A satellite's propellant tanks are welded vessels, so their true size is known only once they are finished. Each tank is bolted to flat panel walls through solid blocks bonded to its skirt. This part fills what is left between block and wall.

- Block face: 170 x 38.1 mm, flat.
- Five M12 bolts pass through on the long centre line, at 0, ±32 and ±64 mm from the middle.
- Gap: 3 mm nominal; the real value is measured for each tank.
- Load: up to 21 kN along the wall at launch, shared by the five bolts, plus their clamping force.
- The wall behind is a thin skin over a solid bar and must not be dented.
- 12 a year, each to its own gap.

The gap changes from tank to tank, so the piece should be one whose thickness can change without touching anything else. That is a flat plate: the same outline is laser cut from whichever gauge of 6061-T6 sheet suits, with 3.04 mm as the nominal.

It covers the whole block, 170 x 38.1 mm. After the holes about 5,760 mm² remains to spread the bolts' clamping force over the wall's skin.

The holes are 13.5 mm, 1.5 mm over the bolts, so the shim never locates anything; friction under the clamped bolts carries the 21 kN. Beyond the last hole 14 mm of metal remains, and 12 mm beside each.

The part in FreeCAD (millimetres):

```python
"""Mount shim. Its gauge is chosen to suit the measured tank."""

import FreeCAD as App
import Part
from FreeCAD import Vector

INLAY_WIDTH = 38.1
SHIM = 3.04
MOUNT_LENGTH = 170
MOUNT_BOLTS = [(32 * k, 0) for k in range(-2, 3)]
CLEAR = {3: 3.4, 4: 4.5, 5: 5.5, 6: 6.6, 8: 9, 12: 13.5, 20: 21}

length = MOUNT_LENGTH
width = INLAY_WIDTH
height = SHIM

bar = Part.makeBox(length, width, height, Vector(-length / 2, -width / 2, 0))
holes = [Part.makeCylinder(CLEAR[12] / 2, height + 2, Vector(x, y, -1)) for x, y in MOUNT_BOLTS]

result = bar.cut(holes)
Part.show(result)
```
